- Frames the keys and displays of a machine's pendant, and carries their circuit board.
- Positions (u, v) count from the pendant's lower left corner, in mm.
- Panel window in front: u 27 to 222, v 29 to 304.
- Room behind the panel: u 19 to 253, v 19 to 314.
- Keys, 19 square: u 43, 66, 89, 125 at v 44, 67, 90, 113, except (89, 44); u 125 at 141, 182; (101, 182); u 170 at 76, 108.5, 141; u 194 at 43.5, 76, 108.5, 141, 182, 219, 251, 283.
- Displays: 101 x 20 at u 84, v 219, 251, 283; 38 x 19 at u 52, v 141, 182.
- Board standoffs, 4.2 across: u 28, 212 at v 28, 162, 305; (147, 92); (147, 235).
- Load: 50 N on a key. Oily hands, coolant mist. 60 a year.

The plate has to close the panel's window round 29 keys and five displays, and hold the board that they stand on.

- **Outline:** 212 x 293 mm. It laps the window by 7 to 10 mm on every side, which gives a border to bond to the panel's back, and stays 1 mm inside the room at the left, top and bottom.
- **Holes:** each is 0.6 mm larger than its key or display. The 0.3 mm all round lets a key move without rubbing and keeps out coarse dirt, but not oil or coolant mist: the gaps round the 34 keys and displays add up to about 960 mm². The board's designer is therefore asked for sealed keys (IP67) and potted displays of the same sizes, and for polyurethane lacquer on both sides of the board once they are soldered on, with only its sockets masked.
- **Thickness:** 3 mm. The thinnest bars, between keys 23 mm apart, are 23 - 19.6 = 3.4 mm wide. They are still wider than the sheet is thick, so the laser cuts them cleanly.
- **Standoffs:** eight holes of 4.2 mm, six along the two sides and two in the middle. They leave long spans, up to 143 mm along the sides and 184 mm along the top and bottom edges. Beside the keypad the span is 134 mm. A strip of the 1.6 mm board 100 mm wide bends there by 50 x 134³ / (48 x 22,000 x 34), or about 3 mm, under a push of 50 N. The board's designer is therefore asked for 2.4 mm instead, which is 3.4 times as stiff and brings this to about 1 mm. The board grows to the rear, so plate and standoffs stay the same.
- **Material:** aluminium sheet, which doesn't rust where the paint wears. It is laser-cut flat and painted black.

The model, in CadQuery, is of the plate alone; the board with its keys and displays is a piece of its own:

```python
"""Key plate."""

import cadquery as cq

PANEL_T = 3
KEY = 19
KEY_PITCH = 23
STANDOFF_D = 4.2
KEY_PLATE = (20, 232, 20, 313)
KEYPAD = [(43 + KEY_PITCH * i, 113 - KEY_PITCH * j) for i in range(3) for j in range(4) if (i, j) != (2, 3)] + [(125, 113 - KEY_PITCH * j) for j in range(4)]
PENDANT_KEYS = {"ivory": KEYPAD + [(125, 141), (101, 182), (125, 182), (194, 182), (194, 219), (194, 251), (194, 283)], "green": [(194, 141 - 32.5 * j) for j in range(4)],
    "red": [(170, 141 - 32.5 * j) for j in range(3)]}
LONG_DISPLAY, SHORT_DISPLAY = (101, 20), (38, 19)
LONG_DISPLAYS, SHORT_DISPLAYS = [(84, 283 - 32 * j) for j in range(3)], [(52, 182), (52, 141)]
PENDANT_STUDS = [(u, v) for u in (28, 212) for v in (28, 162, 305)] + [(147, 92), (147, 235)]


def key_holes(plate, keys, displays, studs):
    """displays: pairs of spots and size."""
    for spots, (w, h) in ((sum(keys.values(), []), (KEY, KEY)), *displays):
        plate = plate.pushPoints(spots).rect(w + 0.6, h + 0.6).cutBlind(-PANEL_T)
    return plate.pushPoints(studs).circle(STANDOFF_D / 2).cutBlind(-PANEL_T)


x0, x1, y0, y1 = KEY_PLATE
plate = (
    cq.Workplane("XY")
    .moveTo((x0 + x1) / 2, (y0 + y1) / 2)
    .rect(x1 - x0, y1 - y0)
    .extrude(-PANEL_T)
    .edges("|Z")
    .fillet(3)
)

result = key_holes(plate, PENDANT_KEYS, [(LONG_DISPLAYS, LONG_DISPLAY), (SHORT_DISPLAYS, SHORT_DISPLAY)], PENDANT_STUDS)
```
